One shaft drives both rope drums of a 60 kg hoist worn on the back. Distances are from its middle, the same on both sides.

- A worm reducer's hollow shaft, 14 mm with a 5 mm keyway, covers the middle out to 31.5 mm.
- A drum with the same bore and keyway runs from 31.5 to 92.5 mm.
- A 6001 bearing (12 mm bore, 8 mm wide) has its inner face at 92.7 mm. Its block ends at 104.7 mm, and nothing may stand out beyond.
- Torque: 13.2 N m in a full lift, 25 N m at peak.
- Each rope pulls with 410 N, as near as 36 mm to the middle. One rope may have to take it all, 820 N.
- The drums must slide on from the ends.
- The workshop can't harden steel. Build rate: 30 a year.

Bores and bearings set the diameters: 14 mm, less 0.02, through the reducer and drums, and 12.01 mm for a light press in the bearings. The step between them is the bearings' shoulder. The shaft is 203.4 mm long and ends 3 mm inside the blocks' outer faces.

Bending decides the steel. With all 820 N on one rope, the end of the middle key seat sees 29 N m. The section there has about 204 mm³, so 142 MPa, reversed at every turn. Pre-hardened 42CrMo4 stands that with reserve and needs no heat treatment after turning.

Three seats for 5 × 5 × 32 mm keys lie at the middle and at ±62 mm, halfway along each drum. At the 25 N m peak the middle key passes 3.6 kN, about 66 MPa on its side. All three are milled 3 mm deep in one line, in one set-up. Both ends are alike, so the shaft can go in either way round. It is blackened.

The model, in FreeCAD:

```python
"""Drum shaft."""

import FreeCAD as App
import Part
from FreeCAD import Vector

REDUCER_HALF = 31.5
SHAFT_D = 14
DRUM_L = 61
KEY_W = 5
KEY_L = 32
BLOCK_X = REDUCER_HALF + DRUM_L + 0.2


def both_halves(half, axis=0):
    """An outline that is symmetric in x (axis 0) or in y (axis 1), from one half."""
    return half + [tuple(-v if k == axis else v for k, v in enumerate(p)) for p in reversed(half)]


def half_section(profile):
    """The face to revolve about z, from points (radius, z)."""
    points = [Vector(r, 0, z) for r, z in profile]
    return Part.Face(Part.makePolygon(points + points[:1]))


def key_slot(z):
    """A round-ended keyway along the shaft, centred at height z."""
    y = KEY_W / 2
    straight = (KEY_L - KEY_W) / 2
    a = Vector(KEY_FLOOR, -y, z - straight)
    b = Vector(KEY_FLOOR, y, z - straight)
    c = Vector(KEY_FLOOR, y, z + straight)
    d = Vector(KEY_FLOOR, -y, z + straight)
    wire = Part.Wire([
        Part.Arc(a, Vector(KEY_FLOOR, 0, z - KEY_L / 2), b).toShape(),
        Part.LineSegment(b, c).toShape(),
        Part.Arc(c, Vector(KEY_FLOOR, 0, z + KEY_L / 2), d).toShape(),
        Part.LineSegment(d, a).toShape(),
    ])
    return Part.Face(wire).extrude(Vector(KEY_W, 0, 0))


KEY_X = (-REDUCER_HALF - DRUM_L / 2, 0, REDUCER_HALF + DRUM_L / 2)
KEY_FLOOR = SHAFT_D / 2 - 3
DRUM_SHAFT = both_halves([(0, BLOCK_X + 9), (5.5, BLOCK_X + 9), (6.005, BLOCK_X + 8.5), (6.005, BLOCK_X), (SHAFT_D / 2 - 0.3, BLOCK_X), (SHAFT_D / 2 - 0.01, BLOCK_X - 0.5)], 1)

shaft = half_section(DRUM_SHAFT).revolve(Vector(0, 0, 0), Vector(0, 0, 1), 360)
for z in KEY_X:
    shaft = shaft.cut(key_slot(z))

result = shaft
Part.show(result)
```
